The foot carries a six-axis welding arm on its stand and brings in the arm's one cable. Heights are from the sole.

- Below: four M8 screws at 45° to the axes and two 6 mm pins, 8 mm proud, at 90° and 270°, all on a 132 mm circle.
- Above: the first joint's flange, 107.92 mm across and 11 mm deep, with its top 63 mm up, held by ten radial M4 countersunk screws at mid-depth. Its 4 mm key pin stands 2.5 mm proud at 0°.
- A rubber band 11 mm wide covers those screws. It seats on 115.5 mm and ends flush with a 120 mm barrel.
- At 180°, 21 mm up: an M20 × 1.5 panel connector with a 26 mm collar. Its wires rise through the middle.
- A cover 119 mm across and 1.5 mm thick closes the sole on a foam gasket, with six M3 screws on 112 mm. Nothing may stand below the sole.
- Load: 180 N m of tilting when the arm stops. Workshop dust.
- 300 a year.

Nearly everything here is round, so I turn the foot from 6061-T6 bar, then mill and drill it, tumble and paint it. The socket, the key slot, the band's seat, the sole, the pin holes and the threads are masked: a coat of 0.05 mm would take 0.1 mm off the bore and off the slot, and the flange has only 0.08 mm of play, its key pin 0.04 mm. No casting tool is needed for 300.

The top is a socket of 108 mm bore, 11 mm deep, with the band's seat outside it. From the 120 mm barrel the body flares to 156 mm at the sole, so the M8 screws stand outside the 100 mm wire bore. Four scoops of 26.5 mm radius let the screws and a key in from above and still leave 8.5 mm of wall to the bore. Tilting about the sole's edge, 180 N m pulls under 0.8 kN on one M8.

The connector gets a flat 28 mm across, with 14 mm of wall behind it for its thread. The sole is recessed 5 mm, so cover and M3 heads stay inside it. The cover seats on metal, and the gasket lies in a rebate 0.7 mm deep. The key slot is open at the top and lies under the band.

The model, in FreeCAD:

```python
"""Foot. z = 0 is the socket's mouth, 63 above the sole. The joint sizes are the whole arm's; the foot uses only a few of them."""

import math
import FreeCAD as App
import Part
from FreeCAD import Vector

LEAD_IN = 0.5
HEAD_SUNK = 0.25  # countersunk heads lie so far under their face
METRIC = {3: dict(pitch=0.5), 4: dict(clear=4.5, sunk_head=8.96), 8: dict(clear=9, counterbore=14)}


class LARGE:
    d = 120
    neck_room = 100
    band = 11
    socket = 108
    radial = (4, 12, 10)
    pin = (4, 10)
    r = d / 2
    neck_r = r - 1
    groove_r = neck_r - 1.25  # under the band


class KEY:  # a radial dowel in each spigot enters a slot in its socket, under the band
    play = 0.04


class GASKET:  # foam, here under the foot's cover; room is the depth of its rebate
    room = 0.7


FOOT_D = 156
FOOT_H = 63
FOOT_RIM = 16
FOOT_FLARE_R = 48
FOOT_PCD = 132  # four M8 and two pins
FOOT_SCOOP = (85, 26.5)  # how far out, radius
FOOT_PIN = (6, 16)
FOOT_PIN_HOLE = 6.1
FOOT_SOCKET_Z = -42
FOOT_SOCKET_FACE = 64
FOOT_SOCKET_THREAD = 20
FOOT_SPOT_R = 14


class FOOT_COVER:  # shuts the sole; it seats on metal, with its gasket in a rebate
    t = 1.5
    recess = 120
    deep = 5
    rebate = 106
    pcd = 112
    screw = (3, 6, 6)


def polygon(points):
    """Straight lines through points given as (r, z)."""
    return Part.makePolygon([Vector(r, 0, z) for r, z in points])


def turned(wire):
    """The solid that a closed half section makes about z."""
    return Part.Face(wire).revolve(Vector(0, 0, 0), Vector(0, 0, 1), 360)


def angles(count, start=0):
    return [start + k * 360 / count for k in range(count)]


def circle_of(pcd, count, start, z):
    return [Vector(pcd / 2 * math.cos(math.radians(a)), pcd / 2 * math.sin(math.radians(a)), z)
            for a in angles(count, start)]


def radial(angle, radius, z):
    """On a cylinder, with z pointing outward."""
    turn = App.Placement(Vector(0, 0, 0), App.Rotation(Vector(0, 0, 1), angle))
    return turn * App.Placement(Vector(radius, 0, z), App.Rotation(Vector(0, 1, 0), 90))


def thread_depth(screw, grip):
    """Tapped depth for a screw that first passes through grip."""
    return math.ceil(screw[1] - grip + 1.5 * METRIC[screw[0]]["pitch"])


def key_slot_size(s):
    """Width and depth."""
    return s.pin[0] + KEY.play, (s.band + s.pin[0]) / 2 + 0.3


def socket_holes(s):
    """Countersunk holes round a socket, and the slot for the key pin."""
    m, (wide, deep) = METRIC[s.radial[0]], key_slot_size(s)
    mouth = m["sunk_head"] / 2 + HEAD_SUNK
    clear_r = m["clear"] / 2
    over = 0.5  # the countersink runs on so far outside the socket
    hole = turned(polygon([(0, over), (mouth + over, over), (clear_r, clear_r - mouth),
                           (clear_r, -6), (0, -6), (0, over)]))
    slot = Part.makeBox(s.groove_r - s.socket / 2 + 2, wide, deep + 1, Vector(s.socket / 2 - 1, -wide / 2, -deep))
    places = [radial(a, s.groove_r, -s.band / 2) for a in angles(s.radial[2], 180 / s.radial[2])]
    return [slot] + [hole.transformed(place.toMatrix()) for place in places]


def foot_section():
    s, k, seat = LARGE, FOOT_COVER, FOOT_COVER.deep - FOOT_H
    sole = polygon([
        (s.neck_room / 2, seat + GASKET.room), (k.rebate / 2, seat + GASKET.room), (k.rebate / 2, seat), (k.recess / 2, seat),
        (k.recess / 2, -FOOT_H + 0.3), (k.recess / 2 + 0.3, -FOOT_H),
        (FOOT_D / 2 - LEAD_IN, -FOOT_H), (FOOT_D / 2, -FOOT_H + LEAD_IN), (FOOT_D / 2, FOOT_RIM - FOOT_H)])

    # The flare is hollow, from the rim up to the band's shoulder
    rim = Vector(FOOT_D / 2, 0, FOOT_RIM - FOOT_H)
    shoulder = Vector(s.r, 0, -s.band)
    chord = shoulder - rim
    sagitta = FOOT_FLARE_R - math.sqrt(FOOT_FLARE_R ** 2 - (chord.Length / 2) ** 2)
    inward = Vector(-chord.z, 0, chord.x) * (1 / chord.Length)
    flare = Part.Arc(rim, (rim + shoulder) * 0.5 + inward * sagitta, shoulder).toShape()

    # From the band's shoulder over the mouth to the socket's floor
    socket = polygon([
        (s.r, -s.band), (s.groove_r, -s.band), (s.groove_r, 0),
        (s.socket / 2 + LEAD_IN, 0), (s.socket / 2, -LEAD_IN), (s.socket / 2, -s.band),
        (s.neck_room / 2, -s.band), (s.neck_room / 2, seat + GASKET.room)])
    return Part.Wire(sole.Edges + [flare] + socket.Edges)


m = METRIC[8]
foot = turned(foot_section())

floor_z = FOOT_RIM - FOOT_H + 2
foot = foot.cut([Part.makeCylinder(FOOT_SCOOP[1], FOOT_H, p) for p in circle_of(2 * FOOT_SCOOP[0], 4, 45, floor_z)])

# Counterbored screw holes, from the scoops' floors through the sole
holes = []
for p in circle_of(FOOT_PCD, 4, 45, floor_z):
    holes.append(Part.makeCylinder(m["clear"] / 2, FOOT_H, p - Vector(0, 0, FOOT_H)))
    holes.append(Part.makeCylinder(m["counterbore"] / 2, 8.5 + 1, p - Vector(0, 0, 8.5)))
foot = foot.cut(holes)

pins = [Part.makeCylinder(FOOT_PIN_HOLE / 2, FOOT_PIN[1] / 2 + 1, p) for p in circle_of(FOOT_PCD, 2, 90, -FOOT_H)]
cover_holes = [Part.makeCylinder(FOOT_COVER.screw[0] / 2, thread_depth(FOOT_COVER.screw, FOOT_COVER.t), p)
               for p in circle_of(FOOT_COVER.pcd, FOOT_COVER.screw[2], 180 / FOOT_COVER.screw[2], FOOT_COVER.deep - FOOT_H)]
foot = foot.cut(pins + cover_holes)

outward = Vector(-1, 0, 0)
foot = foot.cut(Part.makeCylinder(FOOT_SPOT_R, 20, Vector(-FOOT_SOCKET_FACE, 0, FOOT_SOCKET_Z), outward))
foot = foot.cut(Part.makeCylinder(FOOT_SOCKET_THREAD / 2, 20 + 1, Vector(-FOOT_SOCKET_FACE + 20, 0, FOOT_SOCKET_Z), outward))

foot = foot.cut(socket_holes(LARGE))

result = foot.removeSplitter()
Part.show(result)
```
